- Optical port of a pluggable module: it guides, latches and aligns an MPO-12 plug. 200,000 a year, 0 to 70 C, flame retardant.
- Datum: x from the module's shoulder inward, y and z from the optical axis.
- Plug: sleeve 12.4 x 7.7, housing 8.44 x 4.94 with a key on its -z side (slot 3.1), ridges 9.54 across. Catches at x -17.8, ferrule face at x -9.5. The sleeve slides over the latches to lock them. Spring force 11.8 N inward.
- Ferrule: 6.4 x 2.5 x 4, with a rear flange 7 x 3 x 1. A steel keeper, 7.2 wide and 0.3 thick, drops in along z behind it.
- Housing: groove x -9.45 to -7.85, 14.5 wide; in front of it 12.4 between walls; floor z -3.45, roof z 3.55; behind the groove 10 between walls, floor z -2.7, roof z 3.2; bulkhead at x -3.6. The port is shifted ±0.25 along x, then glued.
- A moving collar, 14.6 x 9.4 inside, surrounds the front.

The latch arms decide the material. They are 0.6 thick at the hooks and 1.05 at the root, and bend 0.42 mm over a length of 6.4. Strain is 1.5 x 0.6 x 0.42/6.4² = 0.9%, and below 1.7% even at the root's thickness. Flame-retardant nylon takes that repeatedly. It is injection moulded, with a slide from each end.

The mouth is 12.7 x 7.9 round the sleeve, in walls of 0.6 or more. Behind it a chamfered guide of 8.7 x 5.1 centres the housing, and the key slot sets its orientation. Open slots beside the arms give them room to swing, and windows behind the hooks let the rear slide form the catches.

The ferrule's flange seats in the tail, and the keeper drops through a slot behind it. The 1.1 mm of plastic behind the slot passes the plug's force to a flange 1.1 thick, which leaves 0.25 either side in the groove for setting.

The part in FreeCAD (millimetres):

```python
"""MPO receptacle. MPO port with mouth, guide, key slot and latch arms; its tail holds the ferrule and the keeper; z = 0 on the optical axis."""

import math

import FreeCAD as App
import Part
from FreeCAD import Vector

PLAY = 0.1
NOSE_Y = 6.2
GROOVE_Y = 7.25
CHAMBER_Y = 5
PORT_X = -18.9
SHROUD_W = 14.3
SHROUD_H = 9.2
SLEEVE_W = 12.7
SLEEVE_H = 7.9
PORT_W, PORT_H, KEYWAY_W, PORT_LEAD, PORT_DRAFT = 8.7, 5.1, 3.1, 0.6, 0.5
CATCH_X, GUIDE_X, GUIDE_H = -17.8, -15.7, 6.9  # the mated sleeve ends short of the guide
FERRULE_X = CATCH_X + 8.3
CLIP_Y = 4.8
CLIP_T = 0.6
CLIP_H = 2.2
CLIP_SLIT = 0.5
CLIP_ROOT = -11.4
CLIP_ROOT_T, CLIP_CORE_Y = 1.1, 3.9  # they thicken beyond the sleeve's reach, and are cored from behind
BARB = CLIP_Y - PORT_W / 2
FLANGE_X, FLANGE_END, TAIL_END, TAIL_H = -9.2, -8.1, -4.1, 5.2
MT_W, MT_H, MT_L, MT_FLANGE_W, MT_FLANGE_H, MT_FLANGE_L = 6.4, 2.5, 4, 7, 3, 1
KEEPER_X = FERRULE_X + MT_L
KEEPER_T = 0.3
KEEPER_Y = MT_FLANGE_W / 2 + PLAY


def flare(x0, x1, wide, high, y=0, z=0, taper=PORT_DRAFT):
    """A rectangular core along x that widens from x0 to x1."""
    grow = 2 * abs(x1 - x0) * math.tan(math.radians(taper))
    sections = []
    for x, w, h in ((x0, wide / 2, high / 2), (x1, (wide + grow) / 2, (high + grow) / 2)):
        sections.append(Part.makePolygon([
            Vector(x, y - w, z - h), Vector(x, y + w, z - h),
            Vector(x, y + w, z + h), Vector(x, y - w, z + h),
            Vector(x, y - w, z - h),
        ]))
    return Part.makeLoft(sections, True, True)


def hook_cores():
    """The windows behind the latch hooks."""
    x = CATCH_X + BARB / 2
    core = flare(x, x + TAIL_END - CATCH_X, CLIP_Y - CLIP_CORE_Y, CLIP_H, y=(CLIP_Y + CLIP_CORE_Y) / 2)
    return core.fuse(core.mirror(Vector(0, 0, 0), Vector(0, 1, 0)))


def side_slots():
    """The room in which the latch arms swing; the guide's four corners run on beside it."""
    return flare(CLIP_ROOT, GUIDE_X, 2 * (NOSE_Y + PLAY), CLIP_H + 2 * CLIP_SLIT)


half, seat_x = PORT_W / 2, KEEPER_X - MT_FLANGE_L
blocks = []
for x0, x1, y, high in ((PORT_X, GUIDE_X + PORT_LEAD, SHROUD_W / 2, SHROUD_H), (GUIDE_X, FLANGE_END - PLAY, NOSE_Y - PLAY, GUIDE_H),
                        (FLANGE_X, FLANGE_END, GROOVE_Y - PLAY, GUIDE_H), (FLANGE_X, TAIL_END, CLIP_Y, TAIL_H)):
    draft = high / 2 * math.tan(math.radians(PORT_DRAFT))
    wedge = Part.makeWedge(x0, 0, -y, -y + draft, x0 + draft, x1, high / 2, y, y - draft, x1 - draft)
    for angle in (90, -90):
        blocks.append(wedge.rotated(Vector(0, 0, 0), Vector(1, 0, 0), angle))
port = blocks[0].multiFuse(blocks[1:]).removeSplitter()

# Mouth, and the guide with its key slot and lead-in
port = port.cut(flare(GUIDE_X, PORT_X, SLEEVE_W, SLEEVE_H))
for x, key, taper in ((FLANGE_X, GUIDE_H / 2, PORT_DRAFT), (GUIDE_X + PORT_LEAD, GUIDE_H / 2 - PORT_LEAD, 45)):
    port = port.cut(flare(x, GUIDE_X, PORT_W, PORT_H, taper=taper))
    port = port.cut(flare(x, GUIDE_X, KEYWAY_W, key, z=-key / 2, taper=taper))
port = port.cut(side_slots())

# Latch arms: their hooks catch the plug's ridge of 9.54; its sleeve slides over them and locks them until it is drawn back
outline = [
    (CLIP_ROOT, CLIP_Y), (CLIP_ROOT, CLIP_Y + CLIP_ROOT_T), (GUIDE_X, CLIP_Y + CLIP_T + PLAY / 2),
    (PORT_X, CLIP_Y + CLIP_T), (PORT_X, CLIP_Y + CLIP_T / 2),
    (CATCH_X - BARB / 2 - PLAY, half), (CATCH_X - BARB / 2, half), (CATCH_X + BARB / 2, CLIP_Y),
]
points = [Vector(x, y, -CLIP_H / 2) for x, y in outline]
arm = Part.Face(Part.makePolygon(points + points[:1])).extrude(Vector(0, 0, CLIP_H))
port = port.fuse(arm).fuse(arm.mirror(Vector(0, 0, 0), Vector(0, 1, 0)))
for side in (1, -1):
    port = port.cut(flare(CLIP_ROOT, PORT_X, 2 * NOSE_Y, PLAY, z=side * (CLIP_H + PLAY) / 2))
port = port.cut(hook_cores())

# Bore for the ferrule, the seat of its flange, and slots for the keeper behind it
for x, wide, high in ((FLANGE_X, MT_W, MT_H), (seat_x, 2 * CHAMBER_Y, MT_FLANGE_H)):
    port = port.cut(
        Part.makeBox(TAIL_END - x, wide + 2 * PLAY, high + 2 * PLAY, Vector(x, -wide / 2 - PLAY, -high / 2 - PLAY))
    )
keeper_end = KEEPER_X + KEEPER_T + PLAY / 4
port = port.cut(
    Part.makeBox(keeper_end - seat_x, 2 * (KEEPER_Y + PLAY), TAIL_H, Vector(seat_x, -KEEPER_Y - PLAY, -TAIL_H / 2))
)

result = port.removeSplitter()
Part.show(result)
```
